- Joins two neighbouring AA cells in series at one end of a toy's battery bay.
- Datum: the closed top of its slot in a plastic box. The plate goes in from below and must stay there without other help.
- Slot: 26.1 mm wide, 0.55 mm deep at the top, 12.5 mm high. Lips cover 1.1 mm of the plate at each side.
- The cells' axes lie 7.5 mm below the datum, 7.35 mm to each side of the plate's middle.
- One cell's pip presses on the bare plate. A coil spring 4.8 mm across is soldered on at the other axis and pushes with 6 N.
- Current: 0.3 A in play, 0.75 A at most.
- 200,000 a year. Indoors, with the odd leaking cell.

A flat blank does the whole job. I stamp it from 0.5 mm DC01 strip in one stroke, with no bends, and nickel-plate it, so that it takes solder and resists rust. Steel conducts well enough here: the path is 14.7 mm long and up to 12 mm wide, for less than 1 A.

The plate is 26.4 mm wide, 0.3 more than the slot, and 12 mm high. That leaves half a millimetre of slot below it.

To hold it, each side edge has two barbs 0.4 mm deep. The edges slope outward from the top, so the plate slides up easily, and the square shoulders face down and bite into the plastic if it is pulled. The top corners taper in the same way and find the slot. The barbs lie under the slot's lips, clear of the pip and the solder joint.

The barbs need that 0.3 mm. A moulded slot of this width varies by about 0.1 mm either way and the blank by 0.05 mm. A plate only 0.1 mm wider than the slot would at the worst be 0.05 mm loose, and could drop out. This one is at least 0.15 mm wider than any slot. At the most it is 0.45 mm wider, or 0.23 mm at each side, which is still less than the barbs' depth.

The model, in build123d:

```python
"""Bridge plate."""

import math
from build123d import *

CELL_PITCH = 14.7
PLATE_T = 0.5
PLATE_W = 11.5
BRIDGE_BITE = 0.2  # added to a bridge's width, as its longer slot varies more
PLATE_H = 12
TAG = (3.4, 5, 1.2)
PLATE_BARB, PLATE_BARB_PITCH = 0.4, 4


def cos(angle):
    return math.cos(math.radians(angle))


def tan(angle):
    return math.tan(math.radians(angle))


def outline(corners, inset=0):
    """A flat polygon; a corner's third number is its radius. inset moves every side inward."""
    points = [Vector(*c[:2]) for c in corners]
    hand = math.copysign(1, sum(a.cross(b).Z for a, b in zip(points, points[1:] + points[:1])))
    runs = []
    for k, corner in enumerate(corners):
        come, go = (points[k] - points[k - 1]).normalized(), (points[(k + 1) % len(points)] - points[k]).normalized()
        tip = points[k] + Vector(0, 0, hand).cross(come + go) * (inset / (1 + come.dot(go)))
        radius = sum(corner[2:]) and corner[2] - inset * math.copysign(1, hand * come.cross(go).Z)
        half = come.get_angle(go) / 2
        runs.append([tip - come * radius * tan(half), tip + (go - come).normalized() * radius * (1 / cos(half) - 1), tip + go * radius * tan(half)] if radius > 0 else [tip])
    edges = []
    for run, following in zip(runs, runs[1:] + runs[:1]):
        edges += [Edge.make_three_point_arc(*run)] if len(run) > 1 else []
        edges.append(Edge.make_line(run[-1], following[0]))
    return Face(Wire(edges))


def plate_outline(bridge):
    """Its upper edge lies on y = 0. With bridge True it spans two cells; False would give a plate for one cell, with a solder tag."""
    half, wide, high = (PLATE_W + bridge * (CELL_PITCH + BRIDGE_BITE)) / 2, *TAG[:2]
    tag = [] if bridge else [(wide / 2, 0, 0.3), (wide / 2, high, 1), (-wide / 2, high, 1), (-wide / 2, 0, 0.3)]
    edge = [(half, -PLATE_H, 0.5)]
    for k in (2, 1, 0):  # barbs, which bite into the slot
        y = -k * PLATE_BARB_PITCH
        edge += [(half, y - 2.5, 0), (half - PLATE_BARB, y, 0.2), *([(half, y + 0.1, 0)] if k else [])]
    return [*edge, *tag, *((-x, y, r) for x, y, r in edge[::-1])]


with BuildPart() as plate:
    extrude(outline(plate_outline(True)), PLATE_T, dir=(0, 0, 1))

result = plate.part
```
